If a robot's elbow runs away, this part takes the blow between link and outer arm. It turns with the link.

Datum: elbow axis; z = 0 on the reducer ring's free face, z toward the arm; x on the part's centreline.

- Held by four M3 screws through the ring at ±15° and ±45° on an 84 mm circle.
- The link's wall, at radius 56, has three pockets to radius 60.2: one 16 mm wide on x, and one each side with flanks 22 and 34 mm off centre.
- It carries two crush slugs, 9.5 mm across and 14 long, with 3 mm spigots. They lie along the track at ±15°, radius 49, z = 12.
- A lug on the arm sweeps past between radius 43 and 54, from z = 7 up. The track's floor is at z = 18, and its inner wall, at radius 43, starts at z = 10. Beyond radius 56 the arm turns at z = 14. The reducer's ring on the arm has radius 35.
- Blow: 17 kN on one slug, 820 N m. Greased, indoors.
- 1,500 a year.

Four M3 screws can't carry 17 kN, so they only hold the part down and keys take the blow. C45 steel, milled from bar, gives the strength in the little room there is.

- **Foot:** 6 mm thick, so the lug passes 1 mm above it. The screw heads sit on seats at z = 2 and stay below its surface.
- **Nose:** it rises to z = 17, 1 mm short of the track's floor, between radius 43.5 and 55. Its sides are cut square to the slugs' axes, so that a slug is crushed straight. A 3 mm hole in each side takes the spigot.
- **Keys:** the middle one is 15.97 mm wide in its 16 mm pocket and locates the part. The outer two have 0.1 mm of play on each flank, so all three always go in. They start to bear once the middle pocket has given by that much.
- **Height outside:** the keys end at z = 12.5, clear of the arm at 14.

The part in build123d (millimetres):

```python
"""Elbow stop dog."""

import math
from build123d import *

A2_RANGE = 145
OVERRUN = 1
CLEAR = {3: 3.4, 4: 4.5, 5: 5.5, 8: 9}
SINK_D = {3: 6.5, 4: 7.5, 5: 10}
PLAY = 0.03
POINT = 140
UP = (Align.CENTER, Align.CENTER, Align.MIN)


def bolt_circle(count, d, start=0):
    return [polar(d / 2, start + 360 * k / count) for k in range(count)]


def polar(r, angle):
    return r * math.cos(math.radians(angle)), r * math.sin(math.radians(angle))


def both_sides(*points):
    return [(x, side * y) for x, y in points for side in (1, -1)]


def at_height(points, z):
    return [(x, y, z) for x, y in points]


ELBOW = dict(d=90, ring_circle=84, screw=3, spline_d=70, spline_circle=62, pilot=54, flex=51, spline_h=10, h=29, hat_ring=75, sink=3.5,
             stop=A2_RANGE + OVERRUN, buffer=14, buffer_at=15, key=16, dog_seat=2, dog_thread=10, bore=50, recess=0)
ADAPTER_H = 18
TRACK_R = 43
LUG_TOP = 21
BUFFER_R = 49
BUFFER_DIP = 2
SPIGOT_D = 3
SPIGOT_L = 3
DOG_R, DOG_SPAN, DOG_NOSE_R, DOG_DIP = 55.7, 52, (43.5, 55), 7
DOG_FLAT, DOG_KEY_R, DOG_KEY_DIP, DOG_CORNER = 54, 60, 2.5, 2.1
SIDE_KEY, SIDE_KEY_PLAY, KEY_RELIEFS, KEY_RELIEF_W = (22, 34), 0.2, (51, 43.5), 4  # an outer key's two flanks, and the floors of the reliefs at their roots


class Drilled(BasePartObject):
    """A hole down from the place; with point, it ends in the drill's cone."""

    def __init__(self, d, deep, point=False):
        tip = d / 2 / math.tan(math.radians(POINT / 2)) * point
        corners = [(0, 0, 0), (d / 2, 0, 0), (d / 2, 0, -deep), (0, 0, -deep - tip)]
        super().__init__(Solid.revolve(Face(Wire.make_polygon(corners)), 360, Axis.Z), mode=Mode.SUBTRACT)


def across(point):
    return Vector(point.X, -point.Y)


def ring_holes(unit):
    return bolt_circle(12, unit["ring_circle"], 15)


def dog_holes(unit):
    return both_sides(*ring_holes(unit)[:2])


def side_keys(reach, play):
    """The stop dog's two outer keys, as far out as the given radius. Their flanks are parallel to the middle key's."""
    near, far = SIDE_KEY
    with BuildSketch() as sketch:
        with Locations(both_sides((DOG_KEY_R, (near + far) / 2))):
            Rectangle(40, far - near - play)
        Circle(reach, mode=Mode.INTERSECT)
        fillet(sketch.vertices(), DOG_CORNER)
    return sketch.sketch


def buffer_face(unit, turn, side):
    """Two points on an end of the buffer, which lies along the track: the dog's end (-1) or the free one (1)."""
    return [(Rot(0, 0, turn + unit["buffer_at"]) * Pos(x, side * unit["buffer"] / 2)).position for x in (TRACK_R - 3, TRACK_R + 19)]


def dog_foot(unit):
    """The foot's thickness: its screws' heads are sunk, and the lug passes 1 above it."""
    return ADAPTER_H + unit["spline_h"] - LUG_TOP - 1


def dog_pillar(unit, reach=2 * DOG_KEY_R):
    """The nose between the two buffers' faces and, behind it, the middle key; as far out as the given radius."""
    inner, outer = buffer_face(unit, 0, -1)
    with BuildSketch() as sketch:
        with Locations((DOG_KEY_R / 2, 0)):
            RectangleRounded(DOG_KEY_R, unit["key"] - PLAY, DOG_CORNER)
        Polygon(across(inner), across(outer), outer, inner, align=None, mode=Mode.INTERSECT)
        Circle(reach, mode=Mode.INTERSECT)
        Circle(DOG_NOSE_R[0], mode=Mode.SUBTRACT)
    return sketch.sketch


def dog_outline(unit):
    with BuildSketch() as sketch:
        Circle(DOG_R)
        Circle(unit["spline_d"] / 2 + 1, mode=Mode.SUBTRACT)
        Polygon((0, 0), polar(2 * DOG_R, -DOG_SPAN), polar(2 * DOG_R, DOG_SPAN), align=None, mode=Mode.INTERSECT)
        fillet(sketch.vertices(), 2)
        Rectangle(2 * DOG_FLAT, 2 * DOG_R, mode=Mode.INTERSECT)
        with Locations((DOG_KEY_R - 6, 0)):
            RectangleRounded(12, unit["key"] - PLAY, DOG_CORNER)
        add(side_keys(DOG_KEY_R, SIDE_KEY_PLAY))
    return sketch.sketch


def dog_posts():
    """What rises of the outer keys, behind the buffers."""
    with BuildSketch() as sketch:
        add(side_keys(DOG_KEY_R, SIDE_KEY_PLAY))
        Circle(DOG_R, mode=Mode.SUBTRACT)
    return sketch.sketch


def buffer_seats(unit):
    """The places of the two buffers on the dog's nose."""
    return [Rot(0, 0, side * unit["buffer_at"]) * Pos(BUFFER_R, -side * unit["buffer"] / 2, unit["spline_h"] + BUFFER_DIP) * Rot(-side * 90, 0, 0) for side in (1, -1)]


unit = ELBOW

with BuildPart() as dog:
    extrude(dog_outline(unit), amount=dog_foot(unit), dir=(0, 0, 1))
    for keys in (dog_pillar(unit), dog_posts()):
        extrude(keys, amount=unit["spline_h"] + DOG_KEY_DIP, dir=(0, 0, 1))
    extrude(dog_pillar(unit, DOG_NOSE_R[1]), amount=unit["spline_h"] + DOG_DIP, dir=(0, 0, 1))
    for floor, flank, facing in zip(KEY_RELIEFS, SIDE_KEY, (-1, 1)):
        with Locations(both_sides((floor + KEY_RELIEF_W, flank + facing * (KEY_RELIEF_W - SIDE_KEY_PLAY) / 2))):
            Box(2 * KEY_RELIEF_W, KEY_RELIEF_W, dog_foot(unit), align=UP, mode=Mode.SUBTRACT)
    with Locations(buffer_seats(unit)):
        Drilled(SPIGOT_D, SPIGOT_L + 1, point=True)
    with Locations(at_height(dog_holes(unit), dog_foot(unit))):
        Drilled(CLEAR[unit["screw"]], dog_foot(unit))
        Drilled(SINK_D[unit["screw"]], dog_foot(unit) - unit["dog_seat"])

result = dog.part
```
